Each side of a turning cabin hangs on a flanged stub shaft. This plate joins the stub to the cabin's frame.

Datum: the shaft's axis on the plate's outer face; x to the right as seen from outside the cabin, z up.

- Frame: two steel uprights, 250 mm apart between their inner faces and over 600 mm tall. Frame and plate are painted.
- Stub: 150 mm flange, 60 mm spigot 6 mm long, eight M12 screws in 12.5 mm holes on a 120 mm circle, the first at 22.5° from x, that reach 15 mm past the flange.
- The opposite stub must line up after welding.
- Skin: 2 mm outside the plate. Nuts 8.7 mm across and 2 mm high stand back from it at (±36, ±138), (±108, ±138) and (±100, ±98), with screw tips behind them.
- Inside: electrical boxes on M5 at (±45, ±170), earth screw M6 at (90, 170).
- Loads: 1.5 kN m bending in any direction, 1,980 N m torque.
- 24 a year.

The plate fills the 250 mm between the uprights and is 400 mm high, which gives long welds and room for the box screws. It's laser-cut from 19 mm S355; the M5 and M6 holes are too small for the laser, and are drilled and tapped.

Welding will pull it, so the stub's seat comes afterwards: a 154 mm spot face 1.5 mm deep and the 60 mm bore, cut in line with the opposite plate. The eight M12 holes are drilled and tapped in the same setting, because the stub's holes leave the screws only 0.25 mm all round. That leaves 17.5 mm, enough for the 15 mm of M12 thread.

When the bending acts across the uprights, half goes to each side. On the 246 mm of height left beside the spot face that makes about 50 MPa. When it acts along them, each half twists the plate instead: 3 × 750 N m / (150 mm × (19 mm)²) is about 42 MPa, even if only the flange's height takes it. Friction takes the torque: eight screws at 40 kN × 0.15 × 0.06 m = 2.9 kN m, above the 1.98 needed. That counts on bare steel, so the spot face is masked when the frame is painted.

Twelve 12 mm holes clear the skin's nuts and screw tips. The nuts already reach the plate's face, so they can enter the holes once welding has pulled it. Holes of 9 mm would clear the tips, but leave the nuts only 0.15 mm all round; 12 mm leaves them 1.65 mm.

The part in OpenSCAD (millimetres):

```openscad
// Hub plate. The origin is on the shaft's axis at the inner face; y is up (the brief's z) and z points outward.

$fn = 96;

PLATE_19 = 19.05;
LEAD_IN = 0.5;
NUT_ROOM = 12;  // for the skin's nuts, 8.7 across, which can enter the holes once welding has pulled the plate
STUB_SPIGOT = 60;
STUB_FLANGE_D = 150;
STUB_CIRCLE = 120;
STUB_SCREWS = 8;
SPOT_D = STUB_FLANGE_D + 4;
SPOT_DEPTH = 1.5;
HOOP_X = 145;
OVER_HUB = [[36, 138], [108, 138], [100, 98]];
HOOP_H = 40;
HUB_PLATE_H = 400;
BOX_SCREWS = [[45, 170], [-45, 170]];
CABIN_EARTH_X = 90;
eps = 0.01;

function circle_of(d, count, start = 0) =
    [for (k = [0 : count - 1]) let (a = start + 360 * k / count) d / 2 * [cos(a), sin(a)]];

function grid(dx, dy) = [for (s = [[1, 1], [-1, 1], [-1, -1], [1, -1]]) [s.x * dx / 2, s.y * dy / 2]];

// The points and their mirror images at -y.
function both_sides(points) = [for (p = points, s = [1, -1]) [p.x, s * p.y]];

// Holes through the plate.
module drill(places, d) {
    for (p = places)
        translate([p.x, p.y, -eps])
            cylinder(h = PLATE_19 + 2 * eps, d = d);
}

// A hole for a fit, with a lead-in at height z.
module bore(d, z) {
    drill([[0, 0]], d);
    translate([0, 0, z - LEAD_IN])
        cylinder(h = LEAD_IN + eps, r1 = d / 2, r2 = d / 2 + LEAD_IN + eps);
}

stub_screws = circle_of(STUB_CIRCLE, STUB_SCREWS, 180 / STUB_SCREWS);

difference() {
    translate([-(2 * HOOP_X - HOOP_H) / 2, -HUB_PLATE_H / 2, 0])
        cube([2 * HOOP_X - HOOP_H, HUB_PLATE_H, PLATE_19]);
    translate([0, 0, PLATE_19 - SPOT_DEPTH])
        cylinder(h = SPOT_DEPTH + eps, d = SPOT_D, $fn = 192);
    bore(STUB_SPIGOT, PLATE_19 - SPOT_DEPTH, $fn = 192);
    drill(stub_screws, 12);
    drill(both_sides(BOX_SCREWS), 5);
    drill([[CABIN_EARTH_X, BOX_SCREWS[0].y]], 6);
    for (p = OVER_HUB)
        drill(grid(2 * p.x, 2 * p.y), NUT_ROOM);
}
```
